This piece carries the customer's fixture under the needles of a bench glue dispenser. The usual fixture is 280 mm wide and 160 mm deep, and weighs 10 kg with its work. Fixtures get changed often and must return to the same place.

The datum is the middle of the saddle below. The saddle's top is 96 mm long fore and aft, and carries on two strips between 63 and 72 mm to each side. In them are M4 threads 38 mm fore and aft and 67.5 mm to each side, and a 4 mm dowel in the middle of each strip, also at 67.5 mm.

The needles reach from 165 mm ahead of the datum to 335 mm behind it. Nothing may extend more than 150 mm behind it. Make 200 a year.

Fixtures must sit flat and return to their place, so I mill the table from 6061-T6 plate and anodise it. At 310 x 180 mm it leaves a margin round the 280 x 160 mm fixture.

Its middle lies 40 mm behind the saddle's, toward the middle of the needles' field. The rear edge is then 130 mm behind the datum, within the limit.

Thickness is 10 mm. A hard case puts all 100 N at a side edge, 87.5 mm beyond the saddle's screws. Counting only the 96 mm that the saddle supports, with the screw rows as hinges: 100 × 87.5² × (87.5 + 135) / (3 × 69,000 × 8,000) = 0.10 mm, before the holes.

Five reamed 6 mm holes locate fixtures, and a 20 mm grid of M4 holes clamps them. The grid leaves out places within 9 mm of a dowel or saddle screw. The four saddle screws are sunk 4.5 mm, below the fixture.

CAD program (build123d, mm):

```python
"""Table, drawn about its own middle, which lies 40 mm behind the saddle's; x runs to the rear, z up from the underside."""

import math
from build123d import *

UP = (0, 0, 1)
SIDES, CUT = (-1, 1), Mode.SUBTRACT
CLEAR = {3: 3.4, 4: 4.5, 5: 5.5, 6: 6.6, 8: 9}
SINK = {3: 6, 4: 7.5, 5: 9.5, 6: 10.5, 8: 14}  # counterbores for cap screws
SLIP = 0.02
DRILL_POINT = 118
TABLE_SIZE, TABLE_SCREWS, TABLE_GRID = (180, 310, 10), (38, 67.5), 20
TABLE_SHIFT = 40  # behind the saddle's middle, so that the outlets reach 205 before and 295 behind the table's middle
TABLE_PINS = [(-52, -80), (-52, 0), (-52, 80), (58, -56), (58, 56)]


def about(half):
    return -half, half


def corners(a, b):
    return [(s * a, t * b) for s in SIDES for t in SIDES]


def rect(a, b):
    return [(a[0], b[0]), (a[1], b[0]), (a[1], b[1]), (a[0], b[1])]


def facing(point, way):
    return Location(Plane(point, z_dir=way))


def outline(points, radius=0):
    """A face through the corners; a third number is that corner's own radius."""
    if sum(p[0] * q[1] - q[0] * p[1] for p, q in zip(points, points[1:] + points[:1])) < 0:
        points = points[::-1]
    face = Face(Wire.make_polygon([p[:2] for p in points]))
    for p in points:
        if r := p[2] if len(p) > 2 else radius:
            face = face.fillet_2d(r, [min(face.vertices(), key=lambda v: math.dist((v.X, v.Y), p[:2]))])
    return face


def pad(along, sketch, span, mode=Mode.ADD):
    """Extrudes a sketch, drawn on the other two axes in their order, over a span."""
    plane = {"x": Plane.YZ.offset(min(span)), "y": Plane.XZ.offset(-max(span)), "z": Plane.XY.offset(min(span))}[along]
    extrude(plane * sketch, abs(span[1] - span[0]), dir=plane.z_dir, mode=mode)


def turned(profile, points=((0, 0, 0),), way=UP, mode=Mode.ADD):
    """Revolves a (radius, height) profile about way, at each point."""
    solid = Solid.revolve(Plane.XZ * outline(profile), 360, Axis.Z)
    with Locations(*[facing(p, way) for p in points]):
        add(solid, mode=mode)


def rod(d, span, points=((0, 0, 0),), way=UP, mode=Mode.ADD):
    turned(rect((0, d / 2), span), points, way, mode)


def drill(d, depth, points, way=UP):
    """Holes from their mouths; way points out of the face."""
    rod(d, (-depth, 0), points, way, CUT)


def drill_tip(d, depth):
    return [(d / 2, -depth), (0, -depth - d / 2 / math.tan(math.radians(DRILL_POINT / 2)))]


def counterbore(m, sunk, depth, points, way=UP):
    turned([(0, 0), (SINK[m] / 2, 0), (SINK[m] / 2, -sunk), (CLEAR[m] / 2, -sunk), (CLEAR[m] / 2, -depth), (0, -depth)], points, way, CUT)


def ream(d, depth, points, way=UP, blind=False):
    """Dowel holes with a lead-in."""
    core = round(d - 0.2, 1)
    end = [(core / 2, -depth), *drill_tip(core, depth + 0.55)] if blind else [(0, -depth)]
    turned([(0, 0), (d / 2 + 0.3, 0), (d / 2, -0.3), (d / 2, -depth), *end], points, way, CUT)


depth, width, t = TABLE_SIZE
screws, pins = [(x - TABLE_SHIFT, y) for x, y in corners(*TABLE_SCREWS)], [(-TABLE_SHIFT, s * TABLE_SCREWS[1]) for s in SIDES]
grid = [((i - 3.5) * TABLE_GRID, (j - 6.5) * TABLE_GRID) for i in range(8) for j in range(14)]
with BuildPart() as table:
    pad("z", outline(rect(about(depth / 2), about(width / 2)), 2), (0, t))
    counterbore(4, 4.5, t, [(*p, t) for p in screws])
    ream(4 + SLIP, t, [(*p, t) for p in pins])
    ream(6 + SLIP, t, [(*p, t) for p in TABLE_PINS])  # locate the fixture
    drill(4, t, [(*p, t) for p in grid if min(math.dist(p, q) for q in screws + pins + TABLE_PINS) > 9])

result = table.part
```
